The inner race of a rover's wheel bearing must be held against a shoulder on the rotating output flange. The race has a 50 mm bore and a 56 mm outside diameter. Its free face stands 0.2 mm proud of the flange, which has eight M3 threads on a 42 mm circle and a 30 mm boss in the middle. The floor of a flexible gear cup turns with the flange, 4 mm from the race's face, and nothing may touch it. The wheel brings 77 N m of tilt and 180 N along the axis. It runs in grease, and eight are needed each year.

With 4 mm to the gear cup there is no room for screw heads. The ring is 3 mm thick and its eight screws are countersunk flush, which leaves 1 mm of air.

It reaches from 30.5 mm, just clear of the boss, to 54 mm. That covers the race by 2 mm all round and stays inside its outer edge. The race stands 0.2 mm proud, so the ring meets the race first. But the screws pull 4.3 mm inside the race's edge and dish the ring: at some 0.3 kN each, its bore edge comes down on the flange. Of any further pull the race gets 5.75/10.05 = 57%.

If the screws took all the tilt, the most loaded would see 4 × 77/(8 × 0.042) = 0.9 kN, plus 23 N of axial load. To press the race that hard, each screw must pull 0.3 + (0.94 − 0.3)/0.57 = 1.4 kN. That takes about 0.85 N m, and an M3 of class 8.8 bears it. Only 1.3 mm of metal lies under each countersink, so I choose 7075-T6.

A flat ring needs no lathe. It is cut from 3 mm plate, drilled and countersunk in a jig, and tumbled to take off the burrs.

CAD program (CadQuery, mm):

```python
"""Inner clamp ring. The race's free face is at z = 104; the ring lies below it, its countersinks facing down to the gear cup."""

import cadquery as cq

CROSS_Z = 104
CLAMP_SCREWS = 8
INNER_CLAMP_PCD = 42
INNER_CLAMP_T = 3
CLEAR = {3: 3.4, 4: 4.5, 5: 5.5, 6: 6.6, 8: 9}

SINK_D = 6.8  # for an ISO 10642 M3 head

INNER_ABUTMENT = 54
CUP_SEAT_D = 30
INNER_CLAMP_Z = CROSS_Z - INNER_CLAMP_T

ring = (
    cq.Workplane("XY", origin=(0, 0, INNER_CLAMP_Z))
    .circle(INNER_ABUTMENT / 2)
    .circle((CUP_SEAT_D + 0.5) / 2)
    .extrude(INNER_CLAMP_T)
    .faces("<Z")
    .workplane(origin=(0, 0, INNER_CLAMP_Z))
    .polarArray(INNER_CLAMP_PCD / 2, 180 / CLAMP_SCREWS, 360, CLAMP_SCREWS)
    .cskHole(CLEAR[3], SINK_D, 90)
)

result = ring
```
